Two upright plastic frames in a toy car carry a swinging link between them. Their tops must be tied so that they can neither spread and drop the link's journals nor close in and jam it.

The frames' inner faces are 48 mm apart. Take the midpoint between them, on the tie's axis, as datum. Each frame is 1.8 mm thick. On the axis it has a 2.9 mm hole for a 2.6 x 8 mm tapping screw, put in from outside, and a round seat in its inner face, 4.26 mm across and 0.8 mm deep. The link and a tilting launcher sweep close by, so stay within 4 mm of the axis. Indoor toy, dropped from 850 mm; 60,000 a year.

The tie is a distance piece in compression and a screw anchor in tension, so it needs square shoulders exactly 48 mm apart and good thread at both ends. One ABS moulding does both.

Each end is a 5.5 mm boss, 9 mm long. A 4.2 mm ring, 0.7 mm high, stands on its face and fits the frame's seat, so the ring and not the screw's loose hole takes side loads. The ring is 0.1 mm lower than the seat is deep: were they equal, one moulded a few hundredths too high would bottom first and keep the shoulder off the frame. The 2.1 mm pilot hole is 8.2 mm deep, and the screw reaches about 7 mm into it. Its 2.1 mm point cuts no full thread, so it bites fully for 4.8 mm, nearly twice its diameter.

Between the bosses a solid bar would sink and cool slowly. There the tie is a cross of two ribs, 5.1 mm over all and about 2 mm thick, equally stiff up and sideways. Nothing stands more than 2.75 mm from the axis. The mould parts along the length, and a pin from each end shapes the pilot holes.

The part in FreeCAD (millimetres):

```python
"""Frame tie. Screwed between the tops of both frames, so that they can't spread; it lies along y."""

import FreeCAD as App
import Part
from FreeCAD import Vector

PILOT_D = 2.1
BOSS_D = 5.5
DOWEL_D = 4.2
DOWEL_H = 0.7  # its seat is 0.8 deep, so that the shoulder bears first
LEAD_IN = 0.4
FRAME_Y = 24

Y = Vector(0, 1, 0)


def prism(outline, y0, y1):
    """A polygon of (x, z) points at y0, extruded to y1."""
    points = [Vector(x, y0, z) for x, z in outline]
    return Part.Face(Part.makePolygon(points + points[:1])).extrude(Y * (y1 - y0))


def peg(d, y0, y1):
    """A boss, pin or hole of diameter d from y0 to y1."""
    return Part.makeCylinder(d / 2, y1 - y0, Vector(0, y0, 0), Y)


def pointed(d, y0, y1):
    """A journal or pin with a chamfered end at y1."""
    chamfer = 0.75 * LEAD_IN
    neck = y1 - chamfer
    return peg(d, y0, neck).fuse(Part.makeCone(d / 2, d / 2 - chamfer, chamfer, Vector(0, neck, 0), Y))


def both_sides(half):
    return half.fuse(half.mirror(Vector(0, 0, 0), Y)).removeSplitter()


neck, r = FRAME_Y - 9, BOSS_D / 2 - 0.2
sections = [
    [(-r, 0), (0.1 - r, -0.9), (r - 0.1, -0.9), (r, 0), (r - 0.1, 0.9), (0.1 - r, 0.9)],
    [(-1, 0), (-0.8, -r), (0.8, -r), (1, 0), (0.8, r), (-0.8, r)],
]
half = peg(BOSS_D, neck, FRAME_Y).multiFuse(
    [pointed(DOWEL_D, FRAME_Y, FRAME_Y + DOWEL_H)] + [prism(section, 0, neck) for section in sections]
)
half = half.cut(peg(PILOT_D, neck + 1.5, FRAME_Y + DOWEL_H)).removeSplitter()

result = both_sides(half)
Part.show(result)
```
